This yoke carries a drone's small camera between two tilt bearings and is itself turned by a roll motor behind. All sizes are from the crossing of the two axes.

The roll motor's face is 15 mm behind, with two M1.6 screws 4 mm to either side. The tilt motor's 11 mm base stands 14.3 to the left, its screws 4 mm fore and aft. On the right sits a 3.97 mm pivot with a 6.5 mm head. Leads up to 1.1 mm thick leave both tilt ends and go back through the roll motor's 3.2 mm bore.

The camera is 27.8 wide and sweeps a 12.5 mm radius in front, 9.8 behind. A recess 0.9 deep in its right end, outside radius 5.5, has a roof 6.5 above the axis and a front edge on the vertical midplane; there the tilt must stop at 35 degrees up and 97.5 down. Roll stops at 33 degrees on a fixed plate 13 wide, 22 to 23.2 behind. A travel cover's walls are 18.9 to either side. Yearly need: 20,000.

A U-shaped moulding in PC-ABS holds both motors and includes both stops, so no stop is a separate part. Slides form the outside of the arms and the motor's face.

The arms' inner faces are at 14.3 mm, which leaves the camera 0.4 on each side. Outside, each arm has a round recess 13.6 across and 1.6 deep, where the leads turn from the tilt axis toward the back; 1.2 mm remains under it for screws and pivot. A slot 2 mm high in each arm lets the leads in behind the camera. The back is 1.4 mm thick and leaves them room outside the camera's sweep.

A peg on the right arm, 5.7 to 7.2 mm behind the axis and 1 to 3 above it, reaches 0.75 into the camera's recess and meets its two ends at the wanted angles. Two lugs run back past the roll motor to the fixed plate. With inner corners 8.4 out and 1 high, they touch its edges at 33 degrees.

The model, in build123d:

```python
"""Yoke."""

import math
from functools import cache
from build123d import *

DRAFT = math.tan(math.radians(0.7))
CAMERA_HALF = 13.9
YOKE_Y = 14.3
YOKE_T = 1.2
YOKE_D = 16
YOKE_OUT = 17.1
YOKE_BACK, YOKE_BACK_T = 15, 1.4
SERVO_L = 7
SERVO_PCD = 8
SERVO_CLEAR = 1.8
PIVOT_D = 3.97
LEAD_BORE = 3.2
GLUE_GAP = 0.15
TILT_PEG = (5.7, 7.2, 1, 3)
PEG_REACH = 0.75
ROLL_LUG = (8.4, 9.8, 1)  # y from and to, and half height where it meets the fixed plate
BRACKET_T = 1.2
SIDES = (-1, 1)
SIDE, ACROSS = Plane.XZ, Plane.YZ
CUT, KEEP = Mode.SUBTRACT, Mode.INTERSECT


def outline(corners, inset=0.0, on=Plane.XY):
    """A sketch through corners (u, v) or (u, v, radius), its sides moved in by inset (one number, or one for each side)."""
    points, count = [Vector(c[0], c[1]) for c in corners], len(corners)
    insets = inset if isinstance(inset, list) else [inset] * count
    sense = math.copysign(1, sum(a.cross(b).Z for a, b in zip(points, points[1:] + points[:1])))
    runs = []
    for k, point in enumerate(points):
        before, after = (point - points[k - 1]).normalized(), (points[(k + 1) % count] - point).normalized()
        turn = before.cross(after).Z
        point += (after * insets[k - 1] - before * insets[k]) * (sense / turn)
        if len(corners[k]) < 3:
            runs.append([point])
            continue
        radius = max(corners[k][2] - min(insets[k - 1], insets[k]) * sense * math.copysign(1, turn), 0.3)
        half = math.radians(before.get_angle(after)) / 2
        middle = point + (after - before).normalized() * radius * (1 / math.cos(half) - 1)
        runs.append([point - before * radius * math.tan(half), middle, point + after * radius * math.tan(half)])
    edges = []
    for run, following in zip(runs, runs[1:] + runs[:1]):
        edges += [Edge.make_three_point_arc(*run)] if len(run) > 1 else []
        edges.append(Edge.make_line(run[-1], following[0]))
    return on * Face(Wire(edges))


def both(half):
    """An outline from its half at +v."""
    return half + [(c[0], -c[1], *c[2:]) for c in reversed(half)]


def oblong(u0, u1, v0, v1, radius=None):
    return [(u, v, radius) if radius else (u, v) for u, v in ((u0, v0), (u1, v0), (u1, v1), (u0, v1))]


def stepped(corners, levels, on=Plane.XY, mode=Mode.ADD):
    """Feature: an outline lofted through levels (height, inset)."""
    return loft([outline(corners, inset, on.offset(height)) for height, inset in levels], ruled=True, mode=mode)


def pad(corners, start, end, on=Plane.XY, mode=Mode.ADD, draft=DRAFT):
    """Feature: an outline extruded from start to end, narrowing by the draft."""
    return stepped(corners, [(start, 0), (end, abs(end - start) * draft)], on, mode)


def turned(profile, at=(0, 0), on=Plane.XY, mode=Mode.ADD):
    """Feature: a profile of (radius, height) revolved about the plane's normal at a point."""
    origin = on.from_local_coords(at)
    section = outline(profile, on=Plane(origin, on.x_dir, -on.y_dir))
    return revolve(section, Axis(origin, on.z_dir), mode=mode)


def bore(at, d, start, end, on=Plane.XY, lead=0.0, mode=CUT):
    """Feature: a straight hole from start to end, with a lead-in at its start."""
    mouth = [(d / 2 + lead, start), (d / 2, start + math.copysign(lead, end - start))] if lead else [(d / 2, start)]
    return turned([(0, start), *mouth, (d / 2, end), (0, end)], at, on, mode)


BACKWARD = Plane(origin=(0, 0, 0), x_dir=(1, 0, 0), z_dir=(0, 1, 0))  # along +y; v is -z


@cache
def yoke_holes():
    """The screws' holes, the pivot's seat, and the leads' ways through both motors and out of both arms."""
    inner, back = YOKE_Y - 0.2, YOKE_BACK - YOKE_BACK_T - 0.2
    with BuildPart() as holes:
        for at, d in [((0, 0), LEAD_BORE)] + [(at, SERVO_CLEAR) for at in servo_holes()]:
            bore(at, d, -YOKE_OUT, -inner, BACKWARD, mode=Mode.ADD)
            bore(at, d, YOKE_BACK, back, ACROSS, mode=Mode.ADD)
        bore((0, 0), PIVOT_D + GLUE_GAP, YOKE_OUT, inner, BACKWARD, mode=Mode.ADD)
        for side in SIDES:
            pad(oblong(5.5, 10.6, -1, 1), side * YOKE_OUT, side * (YOKE_Y - 1.2), BACKWARD)
    return holes.part


@cache
def make_yoke():
    radius = YOKE_D / 2
    with BuildPart() as yoke:
        stepped(both([(-radius - 1, YOKE_OUT), (YOKE_BACK, YOKE_OUT, 7)]), [(z, abs(z) * DRAFT) for z in (-radius, 0, radius)])
        stepped(both([(-radius - 2, YOKE_Y), (YOKE_BACK - YOKE_BACK_T, YOKE_Y, 4.5)]), [(z, -abs(z) * DRAFT) for z in (-radius, 0, radius)], mode=CUT)
        with BuildPart(mode=KEEP):
            pad([(0, -radius), (YOKE_BACK + 1, -5.5), (YOKE_BACK + 1, 5.5), (0, radius)], -20, 20, SIDE, draft=0)
            bore((0, 0), YOKE_D, -20, 20, SIDE, mode=Mode.ADD)
        for side in SIDES:
            bore((0, 0), YOKE_D - 2.4, side * YOKE_OUT, side * (YOKE_Y + YOKE_T), BACKWARD)
        # The tilt's peg, and two lugs that meet the edges of the fixed plate at the ends of the roll
        pad(oblong(*TILT_PEG[:2], CAMERA_HALF - PEG_REACH, YOKE_Y + 0.3), TILT_PEG[2] - 0.1, TILT_PEG[3])
        leg, half = YOKE_BACK + SERVO_L, ROLL_LUG[2]
        for side in SIDES:
            with BuildPart():
                pad(both([(YOKE_BACK - 0.5, 2.7), (leg - 0.3, half), (leg + BRACKET_T, half)]), -12, 12, SIDE, draft=0)
                stepped(oblong(0, leg + BRACKET_T, side * ROLL_LUG[0], side * ROLL_LUG[1]), [(z, abs(z) * DRAFT) for z in (-3, 0, 3)], mode=KEEP)
        add(yoke_holes(), mode=CUT)
    return yoke.part


def servo_holes():
    return [(side * SERVO_PCD / 2, 0) for side in SIDES]


result = make_yoke()
```
